Design the tray for a hand-changed battery pack, 300 a year. Datum: midway between the runners, which is 28 mm toward +y from the bay's centre, and tray underside; the pack is drawn toward -x.

- Two batteries, each 166 (x) × 197 × 171 mm high and 13 kg, centred at x = ±90. An M6 rod between them pulls down a clamp bar at their top. Its hooks reach down to z = 153 outside x = ±178.
- Runners carry the tray at y = ±76 to ±103. Lips at z = 27, from y = ±105 to the groove's back at ±116.5, must stop it tipping when half drawn. Their mouths are at x = ±200.
- The bay ends at a wall at x = 206, which is the tray's stop.
- An M6 hand screw at x = -191, y = 87 locks it.
- Two people lift 29 kg by folding handles at both ends, each with four M5 screws at 60 × 26 mm. The grips must be above the centre of mass at z = 86.

Spilt water must drain, and air must reach the batteries.

The tray is folded from one piece of 2 mm S235, laser-cut and zinc-plated. Across the runners it has a hat section, 202 mm wide inside for the 197 mm batteries. Its 22 mm sides stiffen the floor when the pack hangs from its ends. The flanges reach y = ±116 under the runners' lips with 5 mm of room, so a half-drawn pack cannot tip.

End walls 120 mm wide and 169 mm high hold the batteries lengthways and fit inside the clamp's hooks. The handles' screws are centred 129 mm up, 43 mm above the centre of mass, so the lifted pack hangs upright.

At the far end the floor is cut away between two horns. These reach the wall at x = 206 as the stop, and stay on the runners longest as the pack comes out. Their flanges taper 8 mm over 30 mm to find the grooves. A tongue takes the lock screw. A 110 × 130 mm window under each battery gives air and drainage.

The part in build123d (millimetres):

```python
"""Battery tray."""

from build123d import *

LENGTH = 1400
WIDTH = 420
SKIN = 2
SHEET = 3
PANEL = 4
OUT = WIDTH / 2  # outer face of the wall that stops the tray
IN = OUT - PANEL  # its inner face
BATTERY_X = 90
PACK_Y = 103
PACK_SIDE = 22
PACK_FLANGE = 116
PACK_TAPER = (30, 8)
PACK_END, PACK_HANDLE_Z = (177.5, 60, 169), 129  # x, half width and height of both end walls; their handles lie 43 mm above the pack's centre of mass
CASE_HANDLE_HOLES = (60, 26)
PACK_LOCK = (-191, 87)
CLAMP_ROD = (6, 190)
CLEAR = {3: 3.4, 4: 4.5, 5: 5.5, 6: 6.6, 8: 9, 10: 11}
CLINCH = {4: 5.4, 5: 6.4, 6: 8.7}
X = Vector(1, 0, 0)
Z = Vector(0, 0, 1)


def corners(width, length):
    return [(i * width / 2, j * length / 2) for i in (-1, 1) for j in (-1, 1)]


def outline(points, plane=Plane.XY):
    """A polygon on a plane; a third number rounds that corner."""
    with BuildSketch(plane) as sketch:
        with BuildLine():
            Polyline([p[:2] for p in points], close=True)
        make_face()
        for p in points:
            if len(p) > 2:
                fillet(sketch.vertices().sort_by_distance((*p[:2], 0))[0], p[2])
    return sketch.sketch


def folded(path, thickness, plane, radius=None):
    """The section of a bent sheet: path is one of its faces, and the metal lies to the left of it."""
    radius = radius or thickness
    points = [Vector(p) for p in path]
    lefts = [Z.cross(b - a).normalized() for a, b in zip(points, points[1:])]
    near, far = [tuple(points[0])[:2]], [tuple(points[0] + lefts[0] * thickness)[:2]]
    for p, a, b in zip(points[1:], lefts, lefts[1:]):
        outside = a.cross(b).Z > 0
        near.append((p.X, p.Y, radius + thickness * outside))
        far.append((*tuple(p + (a + b) * (thickness / (1 + a.dot(b))))[:2], radius + thickness * (not outside)))
    return outline([*near, tuple(points[-1])[:2], tuple(points[-1] + lefts[-1] * thickness)[:2], *far[::-1]], plane)


def through(points, d, plane=Plane.XY):
    """Holes square to a plane, through everything."""
    with Locations(*[plane.location * Pos(*p) for p in points]):
        Cylinder(d / 2, 3 * LENGTH, mode=Mode.SUBTRACT)


def block(x, y, z, mode=Mode.ADD):
    """A box between two values of each coordinate."""
    with Locations((sum(x) / 2, sum(y) / 2, sum(z) / 2)):
        Box(abs(x[1] - x[0]), abs(y[1] - y[0]), abs(z[1] - z[0]), mode=mode)


def opening(size, middle, radius, plane=Plane.XY):
    """A window with round corners, through everything."""
    with BuildSketch(plane) as window:
        with Locations(middle):
            RectangleRounded(*size, radius)
    extrude(window.sketch, LENGTH, both=True, mode=Mode.SUBTRACT)


SIDE = (-1, 1)

(face, half, high), (length, depth), under = PACK_END, PACK_TAPER, PACK_SIDE - SKIN
root = face - 9
with BuildPart() as tray:
    hat = [(-PACK_FLANGE, under), (-PACK_Y, under), (-PACK_Y, 0), (PACK_Y, 0), (PACK_Y, under), (PACK_FLANGE, under)]
    extrude(folded(hat, SKIN, Plane.YZ.offset(-root)), IN + root, dir=X)
    for s in SIDE:
        extrude(outline([(IN - length, s * PACK_FLANGE), (IN, s * PACK_FLANGE), (IN, s * (PACK_FLANGE - depth))]), PACK_SIDE, dir=Z, mode=Mode.SUBTRACT)
    block((root, IN), (-half - SHEET, half + SHEET), (0, SKIN), Mode.SUBTRACT)  # between the horns
    extrude(folded([(-face, high), (-face, 0), (face, 0), (face, high)], SKIN, Plane.XZ), half, both=True)
    fillet(tray.edges().filter_by(Axis.X).group_by(Axis.Z)[-1], 10)
    block((PACK_LOCK[0] - 11, -root), (half + SHEET, PACK_Y - 3 * SKIN), (0, SKIN))  # the tongue for the thumb screw
    through([PACK_LOCK], CLEAR[6])
    through([(y, PACK_HANDLE_Z + z) for y, z in corners(*CASE_HANDLE_HOLES)], CLINCH[5], Plane.YZ)
    through([(0, 0)], CLINCH[CLAMP_ROD[0]])
    for s in SIDE:
        opening((110, 130), (s * BATTERY_X, 0), 20)  # air and drain under the batteries

result = tray.part
```
